This part closes the gear train of a car's steering servo and fixes the servo to the car. Datum: centre of the servo's bottom face, z up, mm.

- Sits on a 40.5 x 21 case at z 13.2, which has half-round lips, R9.27 about x ±10, 1 high.
- Four M2 screws from below at (±17.8, ±8.1), tips at z 17.3.
- Car mount: four 4.5 grommets on 48 x 10.
- Output, x 10: gear R8.6 to z 20.3; bearing 6 x 10 x 2.5 from z 22.9, 185 N; Ø6 shaft passes out to a horn that sweeps above z 26.5.
- Stop pin Ø2.5 on the output gear, 5.8 from its axis, top z 22.1, toward +x at neutral; to be stopped at ±94° with 288 N.
- Wheel R7.5 at x -1, up to z 22.5. Pinion R2.9 at x -10.6, up to z 22.6, above a wheel R8.
- Brass bushes Ø4.04 x 1.9 from z 22.8 at x -1 and -10.6, up to 180 N each. The Ø2 gear pins pass through them, to z 24.9 and 25.
- Dry, dusty tracks. 3,000 a year.

Bearing, bushes and stop must all lie true to one another, so they are cut in one set-up from below, in 6061 bar. That set-up also cuts the sides and the lugs. A second one mills the crown, the tops of the lugs and the end walls above them.

The gear room follows the lips with R9.3 ends and leaves 1.2 mm of side wall. Above it, at the output end, the room narrows to what the wheel, the bearing and the stop pin need. The stop is a curved slot 2.7 mm wide, whose round ends cradle the pin instead of meeting it on an edge.

The bearing's seat is 9.99 mm for a press fit. Its shoulder is relieved inside 8.4 mm, so it touches the outer ring only. The bushes press into 4 mm seats in bosses 6 mm wide, and the pocket round them takes out spare metal.

The lugs are 2.3 mm thick and blend into the walls with a 0.4 mm radius. Their holes are open at the ends, so grommets slide in. The M2 screws get 4.1 mm of thread.

CAD program (FreeCAD, mm):

```python
"""Top case."""

import math
import FreeCAD as App
import Part
from FreeCAD import Vector

LENGTH, WIDTH, HEIGHT = 40.5, 21, 26.2
CORNER_R = 1.2
UPPER_SEAM = 13.2
SHOULDER = 24
SEAM_BREAK = 0.2
LEAD_IN = 0.3
FACET = 3  # legs of the corner facets, on the shoulder
LEAN, LEAN_Z, SHOULDER_BREAK = 0.5, 22, 0.3  # the wall leans in at the output end; its edge is broken at the motor end
PLINTH_TOP = 24.5  # bevelled step under the crown
PLINTH_SIDE, PLINTH_ENDS = (-15.2, 16.3), (-18.7, 19.3)
CROWN_R, CROWN_EDGE, CROWN_BREAK, CROWN_FLAT_R, CROWN_TOP = 9.1, 25.4, 0.4, 5.6, 25.9
NOSE_R, NOSE_END, NOSE_TOP, SLOPE_START = 11.2, -18.1, 24.9, -11.8
SLOPE_END = NOSE_END + NOSE_TOP - PLINTH_TOP
CAP_R, CAP_TOP_R, SHAFT_HOLE_D = 5.4, 3.5, 6.2
TAB_SPAN, TAB_Z, TAB_T, TAB_ROOT_R = 54.4, 16.4, 2.3, 0.4
TAB_W, TAB_BLEND, TAB_TIP_R = 18, 1.7, 0.6
MOUNT_PITCH, MOUNT_D, MOUNT_GAP = (48, 10), 4.5, 2.7  # standard servo mount, open-ended
SCREW_PITCH = (35.6, 16.2)
SCREW_D = 2
SCREW_CORE_D = 1.6
SCREW_TAP_DEPTH = 4.8
SCREW_DRILL_DEPTH = 5.6
MESH_3 = (0.4, 12, 36)
MESH_4 = (0.5, 11, 33)
OUTPUT_X = 10
MIDDLE_X = OUTPUT_X - MESH_4[0] * (MESH_4[1] + MESH_4[2]) / 2
MOTOR_X = MIDDLE_X - MESH_3[0] * (MESH_3[1] + MESH_3[2]) / 2
STOP_ANGLE = 94
GEAR_PLAY = 0.2
PINION_1 = (3.1, 1.1, 3.8)
PINION_3 = (6.3, 2.1, 5.8)
BUSH_D = 4
BUSH_L = 1.9
BUSH_BOSS_D = 6
BUSH_PILOT_D = 3.5
PILOT_PAST = 0.5
GEAR_1_Z = UPPER_SEAM
GEAR_3_Z = GEAR_1_Z + PINION_1[0]
BUSH_Z = GEAR_3_Z + PINION_3[0] + GEAR_PLAY
UPPER_BEARING = (6, 10, 2.5)
RING_PRESS = 0.01  # the seats of the output bearings are about M7
STOP_R = 5.8
STOP_PIN_D = 2.5
ROOM_R, ROOM_SPAN = 9.3, 20  # round ends, and the distance between their centres
GEAR_ROOM_TOP, UPPER_ROOM_TOP, LIGHT_ROOM_TOP = 20.6, 22.9, 24.7
WHEEL_3_ROOM_R, BEARING_ROOM_R, STOP_SLOT_W = 7.9, 5.4, 2.7
LIGHT_ROOM = (-15, 2.3, 15)  # from x, to x, width
POCKET_R = 1.7
LIP_RELIEF_D, LIP_RELIEF = 8.4, 0.15
Z_AXIS = Vector(0, 0, 1)


def lead_in(d, at, size=LEAD_IN):
    """The chamfer at the mouth of a hole that runs up from here."""
    return Part.makeCone(d / 2 + size, d / 2, size, at)


def keep_below(shape, point, normal):
    """Cuts away what lies beyond a plane, on the side of its normal."""
    beyond = Part.makeBox(100, 100, 100, Vector(-50, -50, 0))
    beyond.Placement = App.Placement(point, App.Rotation(Z_AXIS, normal))
    return shape.cut(beyond)


def upright_edges(shape, *places):
    """The vertical edges at these x."""
    return [e for e in shape.Edges if e.BoundBox.ZLength > 1 and any(abs(e.CenterOfMass.x - x) < 0.01 for x in places)]


def case_block(z, height):
    block = Part.makeBox(LENGTH, WIDTH, height, Vector(-LENGTH / 2, -WIDTH / 2, z))
    return block.makeFillet(CORNER_R, upright_edges(block, -LENGTH / 2, LENGTH / 2))


def slot(start, end, r, z, height):
    """A bar with round ends, whose centres are at these x."""
    edges = [
        Part.Arc(Vector(start, r, z), Vector(start - r, 0, z), Vector(start, -r, z)).toShape(),
        Part.LineSegment(Vector(start, -r, z), Vector(end, -r, z)).toShape(),
        Part.Arc(Vector(end, -r, z), Vector(end + r, 0, z), Vector(end, r, z)).toShape(),
        Part.LineSegment(Vector(end, r, z), Vector(start, r, z)).toShape(),
    ]
    return Part.Face(Part.Wire(edges)).extrude(Vector(0, 0, height))


def make_tab_shape():
    """One tab with its open holes, which blends into the case's corners."""
    z = UPPER_SEAM
    corner = Vector(LENGTH / 2 - CORNER_R, WIDTH / 2 - CORNER_R, z)
    rise = TAB_W / 2 + TAB_BLEND - corner.y
    toward = Vector(math.sqrt((CORNER_R + TAB_BLEND) ** 2 - rise**2), rise, 0)
    direction = Vector(toward).normalize()
    meet, root = corner + direction * CORNER_R, Vector(corner.x + toward.x, TAB_W / 2, z)
    blend_mid = corner + toward + (Vector(0, -1, 0) - direction).normalize() * TAB_BLEND
    tip_top = Vector(TAB_SPAN / 2 - TAB_TIP_R, TAB_W / 2, z)
    tip_side = Vector(TAB_SPAN / 2, TAB_W / 2 - TAB_TIP_R, z)
    tip_mid = Vector(tip_top.x, tip_side.y, z) + Vector(1, 1, 0).normalize() * TAB_TIP_R
    outline = Part.Wire([
        Part.LineSegment(tip_side, Vector(TAB_SPAN / 2, 0, z)).toShape(),
        Part.LineSegment(Vector(TAB_SPAN / 2, 0, z), Vector(corner.x, 0, z)).toShape(),
        Part.LineSegment(Vector(corner.x, 0, z), corner).toShape(),
        Part.LineSegment(corner, meet).toShape(),
        Part.Arc(meet, blend_mid, root).toShape(),
        Part.LineSegment(root, tip_top).toShape(),
        Part.Arc(tip_top, tip_mid, tip_side).toShape(),
    ])
    height = SHOULDER - UPPER_SEAM
    half = Part.Face(outline).extrude(Vector(0, 0, height))
    x, y = MOUNT_PITCH[0] / 2, MOUNT_PITCH[1] / 2
    half = half.cut(Part.makeCylinder(MOUNT_D / 2, height, Vector(x, y, z)))
    half = half.cut(Part.makeBox(MOUNT_D, MOUNT_GAP, height, Vector(x, y - MOUNT_GAP / 2, z)))
    return half.fuse(half.mirror(Vector(0, 0, 0), Vector(0, 1, 0))).removeSplitter()


def make_plinth():
    """The step under the crown, bevelled at 45 degrees except at its tail."""
    (left, right), (nose, tail), y = PLINTH_SIDE, PLINTH_ENDS, WIDTH / 2
    step = PLINTH_TOP - SHOULDER
    nose_r = (y**2 + (left - nose) ** 2) / (2 * (left - nose))
    tail_r = (y**2 + (tail - right) ** 2) / (2 * (tail - right))
    section = Part.Face(Part.makePolygon([
        Vector(0, -y, SHOULDER),
        Vector(0, y, SHOULDER),
        Vector(0, y - step, PLINTH_TOP),
        Vector(0, step - y, PLINTH_TOP),
        Vector(0, -y, SHOULDER),
    ]))
    nose_round = Part.makeCone(nose_r, nose_r - step, step, Vector(nose + nose_r, 0, SHOULDER))
    tail_centre = Vector(tail - tail_r, 0, SHOULDER)
    tail_round = Part.makeCylinder(tail_r, step, tail_centre).rotated(tail_centre, Z_AXIS, 180)
    front = section.extrude(Vector(-LENGTH / 2, 0, 0)).common(nose_round)
    back = section.extrude(Vector(LENGTH / 2, 0, 0)).common(tail_round)
    return front.fuse(back).removeSplitter()


def make_upper_room():
    """Room for the wheel at x -1 and the pinion at x -10.6, and the curved slot whose round ends cradle the stop pin."""
    z, height = GEAR_ROOM_TOP, UPPER_ROOM_TOP - GEAR_ROOM_TOP
    end = MIDDLE_X + 2 * POCKET_R
    room = slot(-ROOM_SPAN / 2, ROOM_SPAN / 2, ROOM_R, z, height)
    room = keep_below(room, Vector(end, 0, 0), Vector(1, 0, 0))
    room = room.makeFillet(POCKET_R, upright_edges(room, end))

    reach = math.radians(STOP_ANGLE) - (STOP_SLOT_W - STOP_PIN_D) / 2 / STOP_R
    r = STOP_SLOT_W / 2
    inner, outer = STOP_R - r, STOP_R + r

    def at(radius, angle):
        return Vector(OUTPUT_X + radius * math.cos(angle), radius * math.sin(angle), z)

    def tip(side):
        return at(STOP_R, side * reach) + Vector(-r * math.sin(reach), side * r * math.cos(reach), 0)

    way = Part.Wire([
        Part.Arc(at(outer, -reach), at(outer, 0), at(outer, reach)).toShape(),
        Part.Arc(at(outer, reach), tip(1), at(inner, reach)).toShape(),
        Part.Arc(at(inner, reach), at(inner, 0), at(inner, -reach)).toShape(),
        Part.Arc(at(inner, -reach), tip(-1), at(outer, -reach)).toShape(),
    ])
    return room.multiFuse([
        Part.makeCylinder(WHEEL_3_ROOM_R, height, Vector(MIDDLE_X, 0, z)),
        Part.makeCylinder(BEARING_ROOM_R, height, Vector(OUTPUT_X, 0, z)),
        Part.Face(way).extrude(Vector(0, 0, height)),
    ]).removeSplitter()


def make_light_room():
    """The pocket under the crown, round the bosses of the two bushes."""
    start, end, width = LIGHT_ROOM
    z, height = UPPER_ROOM_TOP, LIGHT_ROOM_TOP - UPPER_ROOM_TOP
    room = Part.makeBox(end - start, width, height, Vector(start, -width / 2, z))
    room = room.cut(slot(MIDDLE_X, 2 * end - MIDDLE_X, BUSH_BOSS_D / 2, z, height))
    room = room.cut(slot(2 * start - MOTOR_X, MOTOR_X, BUSH_BOSS_D / 2, z, height))
    return room.makeFillet(POCKET_R, upright_edges(room, start, end))


def make_crown():
    """The raised top: flat along the middle, falling to its edges, sloping down over the motor."""
    half = [(0, PLINTH_TOP), (CROWN_R, PLINTH_TOP), (CROWN_R, CROWN_EDGE - CROWN_BREAK), (CROWN_R - CROWN_BREAK, CROWN_EDGE), (CROWN_FLAT_R, CROWN_TOP), (0, CROWN_TOP)]
    whole = half[1:-1] + [(-y, z) for y, z in reversed(half[1:-1])]
    half_face, whole_face = [
        Part.Face(Part.makePolygon([Vector(OUTPUT_X, y, z) for y, z in points + points[:1]]))
        for points in (half, whole)
    ]
    crown = whole_face.extrude(Vector(PLINTH_ENDS[0] - OUTPUT_X, 0, 0))
    crown = crown.fuse(half_face.revolve(Vector(OUTPUT_X, 0, 0), Vector(0, 0, -1), 180)).removeSplitter()

    # the nose, at 45 degrees
    nose_x = NOSE_END + NOSE_R
    bevel = Part.Face(Part.makePolygon([
        Vector(nose_x, NOSE_R, PLINTH_TOP),
        Vector(nose_x, NOSE_R - (HEIGHT - PLINTH_TOP), HEIGHT),
        Vector(nose_x, LENGTH, HEIGHT),
        Vector(nose_x, LENGTH, PLINTH_TOP),
        Vector(nose_x, NOSE_R, PLINTH_TOP),
    ]))
    crown = crown.cut(bevel.revolve(Vector(nose_x, 0, 0), Z_AXIS, 180))
    crown = keep_below(crown, Vector(SLOPE_START, 0, CROWN_TOP), Vector(NOSE_TOP - CROWN_TOP, 0, SLOPE_START - SLOPE_END))
    cap = Part.makeCone(CAP_R, CAP_TOP_R, HEIGHT - CROWN_TOP, Vector(OUTPUT_X, 0, CROWN_TOP))
    return crown.fuse(cap).removeSplitter()


def make_tabs():
    """Both tabs with their open holes, blended into the walls above and below."""
    blank = Part.makeBox(TAB_SPAN + 2, WIDTH + 2, TAB_T, Vector(-TAB_SPAN / 2 - 1, -WIDTH / 2 - 1, TAB_Z))
    blank = blank.fuse(case_block(TAB_Z - 1, TAB_T + 2)).removeSplitter()
    roots = []
    for edge in blank.Edges:
        c = edge.CenterOfMass
        on_tab = min(abs(c.z - TAB_Z), abs(c.z - TAB_Z - TAB_T)) < 0.01
        if on_tab and abs(c.x) < LENGTH / 2 + 0.1 and abs(c.y) < WIDTH / 2 + 0.1:
            roots.append(edge)
    tab = blank.makeFillet(TAB_ROOT_R, roots).common(make_tab_shape())
    return [tab, tab.rotated(Vector(0, 0, 0), Z_AXIS, 180)]


case = case_block(UPPER_SEAM, SHOULDER - UPPER_SEAM)
case = case.makeChamfer(SEAM_BREAK, [e for e in case.Edges if e.CenterOfMass.z < UPPER_SEAM + 0.01])
for sx, sy in ((1, 1), (-1, 1), (-1, -1), (1, -1)):  # corner facets, at 45 degrees
    case = keep_below(case, Vector(sx * (LENGTH / 2 - FACET), sy * WIDTH / 2, SHOULDER), Vector(sx, sy, math.sqrt(2)))
case = keep_below(case, Vector(LENGTH / 2, 0, LEAN_Z), Vector(SHOULDER - LEAN_Z, 0, LEAN))
case = keep_below(case, Vector(SHOULDER_BREAK - LENGTH / 2, 0, SHOULDER), Vector(-1, 0, 1))
for part in [make_plinth(), make_crown()] + make_tabs():
    case = case.fuse(part).removeSplitter()

cuts = [
    slot(-ROOM_SPAN / 2, ROOM_SPAN / 2, ROOM_R, UPPER_SEAM, GEAR_ROOM_TOP - UPPER_SEAM),
    make_upper_room(),
    make_light_room(),
]
# bearing seat, whose lip touches the outer ring only
seat = Vector(OUTPUT_X, 0, UPPER_ROOM_TOP)
cuts += [
    Part.makeCylinder((UPPER_BEARING[1] - RING_PRESS) / 2, UPPER_BEARING[2], seat),
    lead_in(UPPER_BEARING[1] - RING_PRESS, seat),
    Part.makeCylinder(LIP_RELIEF_D / 2, UPPER_BEARING[2] + LIP_RELIEF, seat),
    Part.makeCylinder(SHAFT_HOLE_D / 2, HEIGHT - UPPER_ROOM_TOP, seat),
]
for x in (MIDDLE_X, MOTOR_X):
    cuts += [
        Part.makeCylinder(BUSH_D / 2, BUSH_L, Vector(x, 0, BUSH_Z)),
        Part.makeCylinder(BUSH_PILOT_D / 2, BUSH_L + PILOT_PAST, Vector(x, 0, BUSH_Z)),
        lead_in(BUSH_D, Vector(x, 0, UPPER_ROOM_TOP)),
    ]
for sx in (-1, 1):
    for sy in (-1, 1):
        screw = Vector(sx * SCREW_PITCH[0] / 2, sy * SCREW_PITCH[1] / 2, UPPER_SEAM)
        cuts += [
            Part.makeCylinder(SCREW_D / 2, SCREW_TAP_DEPTH, screw),
            Part.makeCylinder(SCREW_CORE_D / 2, SCREW_DRILL_DEPTH, screw),
        ]
for tool in cuts:
    case = case.cut(tool)

result = case.removeSplitter()
Part.show(result)
```
